This part closes the left side of a deposition machine's cabinet, flat against a welded frame, from 2 mm behind the front to the rear at 762 mm and from 10 mm above the bench up to a deck at 320 mm, or to a roof at 766 mm behind y = 508 mm. With y from the front and z from the bench, the frame has M4 threads at y 74.5 and 462.5, z 25.5 and 307.5, and at y 522.5 and 747.5, z 140, 374 and 716; six M6 screws of an outside shelf pass at z 282.5, y 40, 160, 280, 400, 500 and 640, their heads on bars behind that take their pull. Five gas fittings, 18.4 mm wide, already stick out at y 553.7, z 520.5 to 636.5, when it goes on; two M12 hose unions sit at y 712, z 525 and 549. The machine runs on 230 V, and the panel has no earth wire of its own: its M4 screws earth it to the frame; ten a year.

The panel covers a low front and a tall rear box, so I cut it as one L-shaped sheet: 310 mm high under the deck, 756 mm high behind it. One piece leaves no joint to line up at the step. It is 2 mm DC01, laser-cut and powder-coated. The outer face is masked 10 mm across round each M4 hole, so that the screws' 7.6 mm heads sit on bare steel and earth the panel, wherever they land in their holes.

The shelf's load needs no thicker sheet, since the panel is only clamped between the shelf and the bars behind.

Holes for the frame's M4 screws are 5.5 mm and those for the shelf's M6 screws 7.5 mm, because a welded frame doesn't hold its threads to tenths. The unions get 12.5 mm.

The five gas fittings share one slot, 30 × 156 mm. It passes over all of them at once, with 5.8 mm to spare on each side, so the panel can come off without cutting a welded line.

The model, in CadQuery:

```python
"""Left panel."""

import cadquery as cq

DEPTH = 762
HEIGHT = 770
SHEET, FLOOR_T, FOOT_H = 2, 3, 10
BOX_Y = 508
DECK_Z, DECK_T = 336, 16
TUBE = 25
FLOOR_Z, UNDER_DECK, FRAME_TOP = FOOT_H + FLOOR_T, DECK_Z - DECK_T, HEIGHT - 2 * SHEET
INSET = SHEET + TUBE / 2
Y_FRONT = INSET
Y_BOX = BOX_Y + INSET
Y_REAR = DEPTH - INSET
Z_LOW = FLOOR_Z + TUBE / 2
Z_DECK = UNDER_DECK - TUBE / 2
POST_HOLES = (140, 254, 374, 494, 614, 716)
RAIL_HOLE = 60
FRAME_CLEAR = {4: 5.5, 6: 7.5}  # holes that take up the welded frame's tolerance
LEG = 10.5
LINE_SEAT = 2
MALE_L, GLAND_L = 32, 26  # from the seal to the weld end
BUBBLERS = 5
HEAD_Z = 409
HEAD = (84, 90, 19)
FERRULE_H = 16.5
GASKET_T = 1.5
CAP_T = 6
FERRULE_Z = HEAD_Z + HEAD[2]
CAP_TOP = FERRULE_Z + FERRULE_H + GASKET_T + CAP_T
SHELF_Z = 270
SHELF_T = 25
SHELF_SCREWS = [(y, SHELF_Z + SHELF_T / 2) for y in (40, 160, 280, 400, 500, 640)]
BLOCK_H = 62
DIP_Z, OUTLET_Z = CAP_TOP + MALE_L, CAP_TOP - LINE_SEAT + MALE_L
BLOCK_Z = OUTLET_Z + GLAND_L + BLOCK_H / 2 - LINE_SEAT
STICK_H = 15.7
BYPASS_Z = DIP_Z + GLAND_L + LEG
PANEL_Y = Y_BOX + TUBE / 2
PANEL_T = 3
GAS_Y = PANEL_Y + PANEL_T + STICK_H
CARRIER_PITCH = 29
CARRIER_Z = [BYPASS_Z + CARRIER_PITCH * k for k in reversed(range(BUBBLERS))]
SIDE_PORTS = [(712, BLOCK_Z + side * 12) for side in (-1, 1)]


def rail_holes(a, b):
    """Where a rail between the posts at a and b is tapped."""
    return a + RAIL_HOLE, b - RAIL_HOLE


LEFT_SCREWS = [(y, z) for y in rail_holes(Y_FRONT, Y_BOX) for z in (Z_LOW, Z_DECK)] + [(y, z) for y in (Y_BOX, Y_REAR) for z in (*POST_HOLES[:4:2], POST_HOLES[-1])]

piece = (
    cq.Workplane("YZ")
    .polyline([(SHEET, FOOT_H), (DEPTH, FOOT_H), (DEPTH, FRAME_TOP), (BOX_Y, FRAME_TOP), (BOX_Y, UNDER_DECK), (SHEET, UNDER_DECK)])
    .close()
    .extrude(SHEET)
    .pushPoints(LEFT_SCREWS)
    .circle(FRAME_CLEAR[4] / 2)
    .cutBlind(SHEET)
    .pushPoints(SHELF_SCREWS)
    .circle(FRAME_CLEAR[6] / 2)
    .cutBlind(SHEET)
    .pushPoints(SIDE_PORTS)
    .circle(12.5 / 2)
    .cutBlind(SHEET)
)

window = (
    cq.Workplane("YZ")
    .center(GAS_Y, (CARRIER_Z[0] + CARRIER_Z[-1]) / 2)
    .rect(2 * 15, CARRIER_Z[0] - CARRIER_Z[-1] + 2 * 20)
    .extrude(SHEET)
    .edges("|X")
    .fillet(2)
)

result = piece.cut(window)
```
